Cushion between a vehicle battery and the steel strap that holds it down.
- Datum: the middle of the battery's top face.
- Battery: 150 mm wide, 416 mm long, 26 kg, in a painted steel case.
- Strap: 50 mm wide, 2 mm thick, runs lengthwise over the top. Its underside is 2.5 mm above the battery. Its bends begin 208 mm from the middle at each end.
- The vehicle runs on steel tracks over rubble, so the battery is shaken constantly and must not rattle or lose its paint.
- Air up to 55 °C, some condensation, no oil.
- The pad stays with the battery when the strap comes off.
- Two batteries per vehicle, 120 pads a year.

To stop rattling, the pad must be thicker than the gap. A 3 mm sheet is 0.5 mm too thick for a 2.5 mm gap, but it is not squeezed by that much all along. That would be 17 %, and with about 4 MPa for solid EPDM it would take 0.17 × 4 × 50 × 396 = 13 kN. Less than 20 N, spread along the 2 mm strap, already lifts its middle by 0.5 mm. So the strap bows up and grips the pad mainly near its two ends, beside the stiff bends. There it keeps pressing as the rubber settles.

EPDM suits warm, damp air without oil, and it comes as sheet in this thickness, so the pad is simply cut out flat.

It is 50 mm wide, the same as the strap, so no steel edge touches the case and no loose rubber stands out beside it. At 396 mm it ends 10 mm short of the battery at each end, and 10 mm before the strap's bends. There the strap curves down, and a longer pad would be pinched and creep out.

The pad is glued to the battery, so it stays in place when the strap is lifted off.

CAD program (build123d, mm):

```python
"""Battery pad."""

from build123d import *

CUT = Mode.SUBTRACT


def outline(points, radius=0):
    """A face with these corners."""
    area = sum(a[0] * b[1] - b[0] * a[1] for a, b in zip(points, [*points[1:], points[0]]))
    with BuildSketch(mode=Mode.PRIVATE) as sketch:
        Polygon(*(points if area > 0 else points[::-1]), align=None)
        if radius:
            fillet(sketch.vertices(), radius)
    return sketch.sketch


def window(x0, x1, y0, y1, radius=0):
    return outline([(x0, y0), (x1, y0), (x1, y1), (x0, y1)], radius)


BATTERY = (150, 416, 225)
STRAP_W = 50
CUSHION_T = 3


def plate(shape, thickness, *holes):
    """A flat piece; holes are (diameter, places)."""
    with BuildPart() as piece:
        with BuildSketch():
            add(shape)
            for diameter, places in holes:
                with Locations(*places):
                    Circle(diameter / 2, mode=CUT)
        extrude(amount=thickness)
    return piece.part


result = plate(window(-STRAP_W / 2, STRAP_W / 2, 10 - BATTERY[1] / 2, BATTERY[1] / 2 - 10), CUSHION_T)
```
